A toothed belt turns the tool of a robot. This is the driving pulley, on the output flange of a geared motor. Distances in mm outward from that flange's face.

1. Output flange: 40 across, with four M5 threads on a 31.5 circle, 9 deep.
2. Belt: HTD 5M, 20 wide, running from 0 to 20. The pulley needs 32 teeth.
3. The driven pulley guides the belt's outer edge; this one must guide the inner edge.
4. The motor's mounting plate lies 2.5 behind the face, with a hole of only 50. A casting's floor lies 24.5 in front.
5. Peak torque 22 N m in both directions, with constant reversals and no play. The belt pulls up to 860 N.
6. 500 a year.

Reversing loads would work a key loose, so the pulley bolts flat to the output flange. Four M5 on 31.5 mm share 22 N m as 350 N each, which their clamping friction takes. A 2 mm deep register of 40 mm centres it.

The 32 teeth give an outside diameter of 49.8 mm, and under the relief beside the rim 2.6 mm of metal remain round the register. The face is 22 mm, one more than the belt at each edge, and its outer 20 mm are toothed. The screw heads are sunk 8 mm into the solid web, so nothing stands out toward the casting.

Only the motor side has a rim, 2.5 mm high. It is wider than the plate's hole and must run in front of the plate, so it is just 1 mm thick and clears it by 0.5 mm. The open end lets the belt slip on. It is turned from 6061 bar, then the grooves are cut. If they ended square against the rim, which stands 4.7 mm above their bottoms, a cutter would have no room to run out. So a relief 2 mm wide and 45.2 mm across is turned beside the rim. A 3 mm ball-nosed cutter runs out in it and stops 0.5 mm short of the rim. 19 of the belt's 20 mm stay in mesh, or 18 when the belt runs against the rim.

The part in build123d (millimetres):

```python
"""Roll motor pulley. z points outward; the output flange's face lies at z = 1."""

import math
from typing import NamedTuple
from build123d import *

UP = (0, 0, 1)
DOWN = (0, 0, -1)
PITCH = {3: 0.5, 4: 0.7, 5: 0.8, 6: 1.0, 10: 1.0, 12: 1.0, 20: 1.0}  # ISO 261: coarse up to M6, fine above
CLEARANCE = {3: 3.4, 4: 4.5, 5: 5.5, 6: 6.6}  # ISO 273 medium
DRILL_POINT = 140
LEAD_IN = 0.5


class Holes(NamedTuple):
    """Holes of one size: their mouths, the way in, and the depth of the full diameter or of the thread."""
    at: list
    way: tuple
    d: float
    depth: float
    kind: str = "drilled"
    through: bool = True
    counterbore: tuple = (0, 0)
    sink: float = 0
    point: float = DRILL_POINT

    @property
    def core(self):
        return round(self.d - PITCH[self.d], 1) if self.kind == "tapped" else self.d

    @property
    def drilled(self):
        return self.depth + (0 if self.through else 3 * PITCH[self.d] if self.kind == "tapped" else 1 if self.kind == "reamed" else 0)


class Round(NamedTuple):
    """A corner of a profile that an arc leads to; a positive radius turns clockwise."""
    r: float
    z: float
    radius: float


def ring(count, circle, z, start=0, x=0):
    return [(x + circle / 2 * math.cos(a), circle / 2 * math.sin(a), z) for a in (math.radians(start + 360 * k / count) for k in range(count))]


def slope(degrees):
    return math.tan(math.radians(degrees))


OUTER_REACH = 275
BELT_PITCH = 5
PITCH_LINE = 0.57
TOOTH_DEPTH, GROOVE_ROUND, GROOVE_FLARE, TIP_ROUND = 2.2, 1.55, 6, 0.45  # the groove of an HTD 5M pulley


class Belt(NamedTuple):
    motor_teeth: int
    nut_teeth: int
    length: int
    width: int
    face: int
    z: float

    @property
    def motor_x(self):
        small, large = (teeth * BELT_PITCH / math.pi for teeth in self[:2])
        free = self.length - math.pi * (small + large) / 2
        return OUTER_REACH - (free + math.sqrt(free ** 2 - 2 * (large - small) ** 2)) / 4


def tip_radius(teeth):
    return teeth * BELT_PITCH / (2 * math.pi) - PITCH_LINE


ROLL_BELT = Belt(32, 44, 565, 20, 22, 531.5)
OUTPUT_D, OUTPUT_Z, OUTPUT_CIRCLE = 40, -7.5, 31.5  # the geared motor's output flange, ISO 9409-1-31.5-4-M5
SERVO_SHAFT = (14, 30)
KEY = 5
KEYWAY, KEYWAY_TO = KEY + 0.06, SERVO_SHAFT[0] / 2 + 2.3  # only for a pulley with a key; this one has none
MOTOR_PLATE = (62, 100, 5, 6)
ROLL_PLATE_Z = 554
PULLEY_FLANGE = (2.5, 1)  # a flange's height over the teeth, and its thickness
RELIEF = (0.1, 2)  # beside the flange, where a 3 mm ball-nosed cutter runs out: its depth under the grooves, and its width


def pulley_profile(teeth, face, inside):
    """The blank of a pulley: its flange lies under z = 0, the relief and the teeth above."""
    tip = tip_radius(teeth)
    relief = tip - TOOTH_DEPTH - RELIEF[0]
    return [(tip + PULLEY_FLANGE[0], -PULLEY_FLANGE[1]), (tip + PULLEY_FLANGE[0], 0), (relief, 0), (relief, RELIEF[1]), (tip, RELIEF[1]), (tip, face, LEAD_IN), *inside]


ROLL_PULLEY_Z = ROLL_BELT.z - 1
OUTPUT_WEB = (ROLL_PULLEY_Z + ROLL_BELT.face - ROLL_PLATE_Z - MOTOR_PLATE[2] - OUTPUT_Z, ROLL_BELT.face)
ROLL_MOTOR_PULLEY = pulley_profile(ROLL_BELT.motor_teeth, ROLL_BELT.face, [(9.5, OUTPUT_WEB[1], LEAD_IN), (9.5, OUTPUT_WEB[0]), (OUTPUT_D / 2, OUTPUT_WEB[0]), (OUTPUT_D / 2, -PULLEY_FLANGE[1], LEAD_IN)])
OUTPUT_PULLEY_HOLES = Holes(ring(4, OUTPUT_CIRCLE, OUTPUT_WEB[1], 45), DOWN, CLEARANCE[5], OUTPUT_WEB[1] - OUTPUT_WEB[0], counterbore=(9.5, 8))


def chamfered(profile):
    """A profile's corners (r, z); one with a third size is cut off by so much."""
    out = []
    for before, corner, after in zip(profile[-1:] + profile, profile, profile[1:] + profile[:1]):
        if len(corner) == 3 and not isinstance(corner, Round):
            here = Vector(*corner[:2])
            out += [tuple(here + (Vector(*other[:2]) - here).normalized() * corner[2])[:2] for other in (before, after)]
        else:
            out.append(corner)
    return out


def revolved(profile):
    corners = chamfered(profile)
    with BuildPart() as part:
        with BuildSketch(Plane.XZ):
            with BuildLine():
                for a, b in zip(corners[-1:] + corners, corners):
                    if isinstance(b, Round):
                        RadiusArc(a[:2], b[:2], b.radius)
                    elif math.dist(a[:2], b[:2]) > 1e-6:
                        Line(a[:2], b[:2])
            make_face()
        revolve(axis=Axis.Z)
    return part.part


def rounded(corners, radii):
    """A face through corners, which are rounded by one radius or each by its own."""
    radii = radii if isinstance(radii, (list, tuple)) else [radii] * len(corners)
    with BuildSketch() as sketch:
        with BuildLine():
            Polyline(*corners, close=True)
        make_face()
        for corner, radius in zip(corners, radii):
            if radius:
                fillet(sketch.vertices().sort_by_distance((*corner, 0))[0], radius)
    return sketch.sketch.face()


def oblong(w, h, r, u=0, v=0):
    return rounded([(u + a * w / 2, v + b * h / 2) for a, b in ((1, -1), (1, 1), (-1, 1), (-1, -1))], r)


def along_z(face, z0, z1):
    return Solid.extrude(Pos(0, 0, z0) * face, (0, 0, z1 - z0))


def drill(*sets):
    """Cuts sets of holes into the part that is being built."""
    for holes in sets:
        wide, deep = holes.counterbore
        r, core, end = holes.d / 2, holes.core / 2, holes.drilled
        entry = [(wide / 2, 0), (wide / 2, deep), (r, deep)] if wide else [(holes.sink / 2, 0), (r, holes.sink / 2 - r)] if holes.sink else [(r, 0)]
        floor = [(r, end), (0, end)] if holes.through else [(r, holes.depth), (core, holes.depth), (core, end), (0, end + core / slope(holes.point / 2))]
        tool = revolved([(0, 0), *entry, *floor])
        add([Location(Plane(p, z_dir=holes.way)) * tool for p in holes.at], mode=Mode.SUBTRACT)


def groove_side(teeth):
    """One side of a tooth groove: the centre of the round bottom, both ends of the flank, the centre of the tip's rounding, and where that runs out on the outside diameter."""
    tip, along = tip_radius(teeth), Vector(1, slope(GROOVE_FLARE)).normalized()
    across, bottom = Vector(-along.Y, along.X), Vector(tip - TOOTH_DEPTH + GROOVE_ROUND, 0)
    start = bottom + across * (GROOVE_ROUND + TIP_ROUND)
    rounding = start + along * (math.sqrt((tip - TIP_ROUND) ** 2 - start.dot(across) ** 2) - start.dot(along))
    return bottom, bottom + across * GROOVE_ROUND, rounding - across * TIP_ROUND, rounding, rounding.normalized() * tip


profile = ROLL_MOTOR_PULLEY
teeth = ROLL_BELT.motor_teeth
face = ROLL_BELT.face
holes = OUTPUT_PULLEY_HOLES
keyed = False

bottom, low, high, _, out = groove_side(teeth)
with BuildSketch() as tooth_groove:
    with BuildLine():
        Line(low, high)
        RadiusArc(high, out, -TIP_ROUND)
        Polyline(out, out * 1.05, (out.X * 1.05, 0))
        mirror(about=Plane.XZ)
        ThreePointArc(low, (bottom.X - GROOVE_ROUND, 0), (low.X, -low.Y))
    make_face()
with BuildPart() as part:
    add(revolved(profile))
    with BuildSketch():
        with PolarLocations(0, teeth):
            add(tooth_groove.sketch)
    extrude(amount=face, dir=UP, mode=Mode.SUBTRACT)
    if keyed:
        add(along_z(oblong(KEYWAY_TO, KEYWAY, 0, KEYWAY_TO / 2), -PULLEY_FLANGE[1], face), mode=Mode.SUBTRACT)
    drill(holes)

result = part.part
```
